- Carries a drone's turning rangefinder head and is its spindle.
- Datum: pan axis at x 0, y −33; z up from the ground; the front is toward −y.
- Fixed base: top z 55.3, bore 6.2 mm from z 54.6 to 52.2; below, a 5.04 mm hole at z 46.7 to 45.5.
- On the spindle: a gear at z 51.9 to 49.3, pressed on, with a 4.91 mm bore and a flat 2.04 mm from its centre, and a sensor with a 5 mm bore and a flat 2.1 mm from its centre. A push-on ring for a 5 mm shaft follows at z 45.4.
- A loose stop ring lies under the neck, top z 55.5. Its lug, 1 mm high, 26° wide, at 4.6 to 6.1 mm radius, must travel 115° each way.
- Head: shell 23.4 mm wide, y −46.5 to −21, lower edge z 65.6, walls 1.2 mm. Its screw boss ends at z 69.2, at (0, −26.4). The rangefinder's back is at y −39.5.
- Four thin cores with 0.8 × 1.6 mm contacts pass down the axis.
- Peak torque 20 mN m. 50,000 a year.

Post, head floor and spindle in one moulding save two joints and keep the head square to its axis. The torque is small: 20 N mm on the hollow stem is about 1 MPa, so ABS will do.

The spindle is 6 mm across in the base's bore and steps at z 51.9 to a stem that tapers from 5 to 4.86 mm. The gear rests against that step. A flat along the stem drives gear and sensor, and the stem runs on to z 43.5 for the push-on ring. The bore is 2.2 mm, because a contact measures 1.8 mm across its corners.

The floor above the spindle is 2.4 mm thick, since a groove 1.2 mm deep is sunk into its underside. The groove spans 256°: twice 115° plus the lug's 26°.

At the top a 1.2 mm flange fits inside the head's shell. A tunnel takes the single head screw from below, and two ribs behind the rangefinder trap it. Their draft narrows the gap from 0.1 mm at the tips to 0.01 mm at the rangefinder's lower edge, z 66.9. The flanks have shallow arched scoops.

CAD program (CadQuery, mm):

```python
"""Turret neck."""

from math import cos, radians, sin, tan
import cadquery as cq

WALL = 1.2
DRAFT = 1
LEAD_IN = 0.3
CLEAR = 1.9
HEAD_ROOM = 3.5
TUNNEL = 5.6
SIDES = (1, -1)  # left, right
SENSOR_BORE = 5
SENSOR_FLAT = 2.1
PAN_Y, SEAT = -33, 45.5
NECK = [(55.6, 8.4, -42.2, -23.2, 5.5), (66.8, 9.2, -43.2, -22.6, 4.5)]
HEAD_LOW, HEAD_MID, HEAD_HALF, HEAD_FRONT, HEAD_BACK = 65.6, 71.2, 11.7, -46.5, -21
HEAD_SCREW = (0, -26.4)
SPINDLE_D = 6
STEM_D = SENSOR_BORE - 0.14
STEM_FLAT = SENSOR_FLAT - 0.1
STEM_BORE = 2.2
STEM_END = SEAT - 2
NECK_FLOOR = 2.4
STOP_RING_R = 6.2
LUG_ANGLE = 26
NECK_SWING = 115
GEAR_LOW = 49.3
GEAR_WIDE = 2.6


def lean(height, angle=DRAFT):
    return abs(height) * tan(radians(angle))


def peg(x, y, d, root, tip, draft=0.6):
    """A boss or a core pin along z: d across at its tip, wider toward its root."""
    foot, way = cq.Vector(x, y, root), cq.Vector(0, 0, 1 if tip > root else -1)
    high = abs(tip - root)
    if not draft:
        return cq.Solid.makeCylinder(d / 2, high, foot, way)
    return cq.Solid.makeCone(d / 2 + lean(high, draft), d / 2, high, foot, way)


def rib(x0, x1, y0, y1, root, tip, draft=DRAFT):
    """A drafted block with these sizes at its tip."""
    wide, deep, g = abs(x1 - x0), abs(y1 - y0), lean(tip - root, draft)
    return (
        cq.Workplane(origin=((x0 + x1) / 2, (y0 + y1) / 2, root))
        .rect(wide + 2 * g, deep + 2 * g)
        .workplane(offset=tip - root)
        .rect(wide, deep)
        .loft(ruled=True)
    )


def sector(plane, inner, outer, angle, high):
    """A drafted piece of a ring about the plane's z, centred on its +x."""
    ring = cq.Workplane(plane)
    for up, g in ((0, 0), (high, lean(high, 0.6))):
        a, b = (
            [(r * cos(k * (radians(angle) / 2 - g / r)), r * sin(k * (radians(angle) / 2 - g / r))) for k in (-way, 0, way)]
            for r, way in ((outer - g, 1), (inner + g, -1))
        )
        ring = (
            ring.workplane(offset=up)
            .moveTo(*a[0])
            .threePointArc(a[1], a[2])
            .lineTo(*b[0])
            .threePointArc(b[1], b[2])
            .close()
        )
    return ring.loft(ruled=True)


def oblong(z, half, y0, y1, r):
    return cq.Sketch().rect(2 * half, y1 - y0).vertices().fillet(r).moved(cq.Location(cq.Vector(0, (y0 + y1) / 2, z)))


def tub(rows, inset=0, floor=0):
    """A body through two rounded rectangles; floor lifts its first face along z."""
    sketches = [
        oblong(z + up, half - inset, y0 + inset, y1 - inset, r - inset)
        for (z, half, y0, y1, r), up in zip(rows, (floor, 0))
    ]
    return cq.Workplane().placeSketch(*sketches).loft(ruled=True)


def blended(points, blends, share=0.45):
    """A polygon whose corners are rounded over the given lengths."""
    points, turns, edges = [cq.Vector(*p) for p in points], [], []
    for a, b, c, r in zip([points[-1], *points], points, [*points[1:], points[0]], blends):
        turns.append([b + (p - b).normalized() * min(r, share * (p - b).Length) for p in (a, c)])
    for (start, end), corner, r, following in zip(turns, points, blends, [*turns[1:], turns[0]]):
        if r:
            edges.append(cq.Edge.makeBezier([start, corner, end]))
        edges.append(cq.Edge.makeLine(end, following[0]))
    return cq.Wire.assembleEdges(edges)


low, shoulder = NECK[0][0], GEAR_LOW + GEAR_WIDE
neck = (
    tub(NECK)
    .union(tub([(z, HEAD_HALF, HEAD_FRONT, HEAD_BACK, 2.4) for z in (HEAD_LOW, HEAD_LOW + WALL)], WALL + 0.2))
    .cut(tub(NECK, WALL + 0.2, NECK_FLOOR))
)
for s in SIDES:  # arched scoops in the flanks
    arch = [(-38, low - 1), (-27, low - 1), (-29.5, 63.4), (-33.5, 63.4)]
    rings = [
        blended([(s * (NECK[0][1] + lean(z - low, 4.1) + g), y, z) for y, z in arch], [0, 0, 1.5, 1.8])
        for g in (-0.4, 1)
    ]
    neck = neck.cut(cq.Workplane(obj=cq.Solid.makeLoft(rings, True)))

# Spindle, screw tunnel and the ribs behind the rangefinder
flat = (
    cq.Workplane("YZ", origin=(-4, PAN_Y, 0))
    .polyline([(STEM_FLAT, STEM_END), (4, STEM_END), (4, shoulder), (STEM_FLAT + 0.08, shoulder)])
    .close()
    .extrude(8)
)
stem = (
    cq.Workplane(obj=peg(0, PAN_Y, STEM_D, shoulder, STEM_END, 0.5))
    .faces("<Z")
    .edges()
    .chamfer(LEAD_IN)
    .cut(flat)
)
neck = (
    neck.union(cq.Workplane(obj=peg(0, PAN_Y, SPINDLE_D, low, shoulder)))
    .union(cq.Workplane(obj=peg(*HEAD_SCREW, TUNNEL, low + 0.6, HEAD_MID - 2)))
    .union(stem)
)
for s in SIDES:
    neck = neck.union(rib(s * 8.4, s * 9.6, HEAD_FRONT + 7.1, HEAD_FRONT + 9.6, HEAD_LOW + 0.6, HEAD_MID + 1))

for core in (
    peg(0, PAN_Y, STEM_BORE, low + NECK_FLOOR, STEM_END, 0.5),
    peg(*HEAD_SCREW, HEAD_ROOM - 0.1, low, HEAD_MID - 2 - WALL),
    peg(*HEAD_SCREW, CLEAR, HEAD_MID - 4, HEAD_MID - 2, 0),
    peg(0, PAN_Y, STEM_BORE - 0.1, STEM_END, STEM_END + LEAD_IN, 40),  # the lead leaves over a broken edge
):
    neck = neck.cut(cq.Workplane(obj=core))

stop_plane = cq.Plane(origin=(0, PAN_Y, low), xDir=(0, -1, 0), normal=(0, 0, 1))
neck = neck.cut(sector(stop_plane, STOP_RING_R - 1.8, STOP_RING_R + 0.1, 2 * NECK_SWING + LUG_ANGLE, 1.2))

result = neck
```
